The lowest pipe of a chiller's coolant circuit is a horizontal copper tube, 22.22 mm outside with a 1.1 mm wall. A small ball valve at its end empties the machine. We need the piece that joins them, 1,500 a year.

Tube and valve share one axis. The valve has a 1/4-18 NPT female thread, 11 mm deep, and an 8 mm bore. Its near face should end up about 8 mm from the end of the tube. The valve has a plastic handle, so it can only be fitted once all hot work on the pipes is finished, and it must be replaceable.

The user turns its handle about an upright axis, with up to 2 N m, and nothing else holds the valve. The liquid is water or water with glycol, at 10 to 30 °C and hardly any pressure. It stands in the joint for years.

One end has to take heat and the other a valve that can't stand it. So the tube end is a brazing socket and the valve end a taper thread, screwed up afterwards.

Free-cutting brass suits both. It turns quickly from bar, brazes to copper and bears water and glycol.

The socket is 22.32 mm in diameter and 12 mm deep, which leaves 0.05 mm a side for the filler. The wall round it is at least 2.3 mm.

The male 1/4-18 NPT thread is 10 mm long, with a relief of 3 mm behind it. When the thread is tight the valve's face is still 4 mm from the shoulder, so the taper tightens before anything else touches. It needs thread sealant, as an NPT thread leaves a spiral path for the liquid when dry. The handle's 2 N m bends the neck: 2,000 / 113 = 18 MPa at the thread's root, which is little for brass.

A round adaptor would give a spanner no hold. Screwing the valve up or off takes some 20 N m, ten times the handle's torque, and all of it would go into the copper tube, which brazing has left soft. So the body is a hexagon 27 mm across flats, left from hexagon bar, and a second spanner holds it while the valve is turned. The wall round the socket is thinnest at the flats.

The 8 mm bore matches the valve. It lies on the tube's axis, so liquid 6 mm deep stays behind in the tube.

CAD program (build123d, mm):

```python
"""Drain adaptor."""

from build123d import *

HEADER = (22.22, 1.1)
BRAZE_GAP = 0.1
NPT_1_4 = (13.72, 1.411)
NPT_TIP, NPT_TAPER = 13.25, 1 / 16  # crests of a 1/4-18 NPT male at its small end
DRAIN_BORE = 8
ADAPTOR = (10, 13, 17, 29)
ADAPTOR_FLATS = 27  # a second spanner holds the body here, to keep the valve's torque out of the tube


def turned(*profile):
    """A round piece from its outline of (diameter, z)."""
    with BuildPart() as piece:
        with BuildSketch(Plane.XZ):
            with BuildLine():
                Polyline(*[(d / 2, z) for d, z in profile], close=True)
            make_face()
        revolve(axis=Axis.Z)
    return piece.part


d, socket, (threaded, shoulder, floor, end) = NPT_1_4[0], HEADER[0] + BRAZE_GAP, ADAPTOR

with BuildPart() as adaptor:  # turned from hexagon bar; the outline passes outside the bar's corners
    add(turned((DRAIN_BORE, 0), (NPT_TIP - 2, 0), (NPT_TIP + NPT_TAPER, 1), (d, (d - NPT_TIP) / NPT_TAPER), (d, threaded), (d - 2, threaded), (d - 2, shoulder),
               (26, shoulder), (32, shoulder + 1.7), (32, end), (socket, end), (socket, floor), (DRAIN_BORE, floor)))
    with BuildSketch():
        RegularPolygon(ADAPTOR_FLATS / 3 ** 0.5, 6)
    extrude(amount=end + 1, both=True, mode=Mode.INTERSECT)

result = adaptor.part
```
